- Stiffens a drone's hollow aileron on each side of its middle hinge, and holds the tube that turns on the hinge wire.
- Datum: the hinge axis. The tube on it is 4 mm outside.
- The aileron's inside is round ahead of the axis, with a 7.3 mm radius. Straight sides run aft from there, and are about 2 mm apart 56 mm behind the axis. It is symmetrical top to bottom. These sizes are at the outboard rib. The aileron tapers towards its tip, so at the inboard rib, 13 mm nearer the root, the inside is about 0.1 mm larger all round.
- The skins are 1.2 mm plastic, closed over the rib and bonded.
- The hinge passes about 60 N, shared by the two ribs beside it. The aileron moves 20 degrees each way.
- Two per aileron, two ailerons: 160 a year.

The rib has two jobs: hold the tube on the axis, and give both skins something to bond to. It is 5 mm thick, which makes a glue line wide enough to close the skins on without seeing it.

Its outline follows the inside at the outboard rib's outer face, the smallest place, with about 0.12 mm for glue: a 7.2 mm nose radius, then straight sides to a blunt end 2 mm high. At the inboard rib the gap is up to 0.25 mm, which epoxy still fills. It is about 63 mm long. A sharper tail would be fragile and hold little glue.

The hole is 4.1 mm for the 4 mm tube. With 30 N a rib, the tube bears on it with 30 / (4 × 5) = 1.5 MPa, low for PA12. The shape is symmetrical top to bottom, so a single piece serves all four places, left and right. Sintering gives the hole and the outline together, and at this size many fit in a single build. A sintered hole can come out 0.2 mm small, too tight for the tube, so each is cleared with a 4.1 mm drill.

The model, in FreeCAD:

```python
"""Aileron hinge rib."""

import math
import FreeCAD as App
import Part
from FreeCAD import Vector

SKIN = 1.2
RIM, GLUE = 0.08, 0.12  # half the bond line between two skins; bond line under a skin
ROOT_X = 150
SEAM_X = 1030
TIP_X = 2220
LEADING_Y, TIP_SWEEP = 920, 83
ROOT_TRAIL, SEAM_TRAIL, TIP_TRAIL = 1218, 1188, 1130
ROOT_THICK, SEAM_THICK, TIP_THICK, CAMBER = 42, 40, 15, 0.28
AILERON_Y = 1092
MID_HINGE_X = 1634
HINGE_TUBE = (4, 0.4)


def solve(test, low, high):
    """Where test changes from true to false."""
    for _ in range(24):
        middle = (low + high) / 2
        low, high = (middle, high) if test(middle) else (low, middle)
    return low


def between(a, b, t):
    return a + (b - a) * t


def wing_plan(x):
    """Leading edge, trailing edge, thickness, camber and droop of a section."""
    if x <= SEAM_X:
        t = (x - ROOT_X) / (SEAM_X - ROOT_X)
        return LEADING_Y, between(ROOT_TRAIL, SEAM_TRAIL, t), between(ROOT_THICK, SEAM_THICK, t), CAMBER, 0
    t = (x - SEAM_X) / (TIP_X - SEAM_X)
    return LEADING_Y + TIP_SWEEP * t ** 2.5, between(SEAM_TRAIL, TIP_TRAIL, t), between(SEAM_THICK, TIP_THICK, t), CAMBER, 0


def foil_point(plan, x, v, side):
    """On the aerofoil, at the fraction v * v of the chord."""
    lead, trail, thick, camber, droop = plan(x)
    u = v * v
    half = thick * v * (1 - u) * (1.42 - 0.38 * u) + (SKIN + RIM) * u
    return Vector(x, lead + u * (trail - SKIN - lead), droop + side * half + camber * (trail - lead) * u * max(1 - u / 0.68, 0) ** 3)


def foil_at(plan, x, y, side):
    return foil_point(plan, x, solve(lambda v: foil_point(plan, x, v, side).y < y, 0, 1), side)


UNDER_SKIN = SKIN + GLUE
HINGE_NOTCH = (8, 6, 36)


def flap_outline(plan, x, hinge):
    """A control surface's rib, about its hinge: a round nose about the hinge, and a straight wedge."""
    radius, reach = foil_at(plan, x, hinge, 1).z * 0.99, plan(x)[1] - SKIN - hinge
    tangent = math.atan2(SKIN + RIM, reach) + math.acos(radius / math.hypot(reach, SKIN + RIM))
    nose = radius - UNDER_SKIN
    nose_x, nose_y = nose * math.cos(tangent), nose * math.sin(tangent)
    edge_x = nose_x + (nose_y - 1) * math.tan(tangent)

    top, bottom = Vector(nose_x, nose_y, 0), Vector(nose_x, -nose_y, 0)
    arc = Part.Arc(top, Vector(-nose, 0, 0), bottom).toShape()
    wedge = Part.makePolygon([bottom, Vector(edge_x, -1, 0), Vector(edge_x, 1, 0), top])
    return Part.Face(Part.Wire([arc] + wedge.Edges))


HINGE_RIB_T = 5
HINGE_RIBS = (MID_HINGE_X - HINGE_NOTCH[0] / 2 - HINGE_RIB_T, MID_HINGE_X + HINGE_NOTCH[0] / 2)
x = HINGE_RIBS[1]
hinge = AILERON_Y
hole = HINGE_TUBE[0] + 0.1
thickness = HINGE_RIB_T

part = flap_outline(wing_plan, x + thickness, hinge).extrude(Vector(0, 0, thickness))
part = part.cut(Part.makeCylinder(hole / 2, thickness + 2, Vector(0, 0, -1)))

result = part
Part.show(result)
```
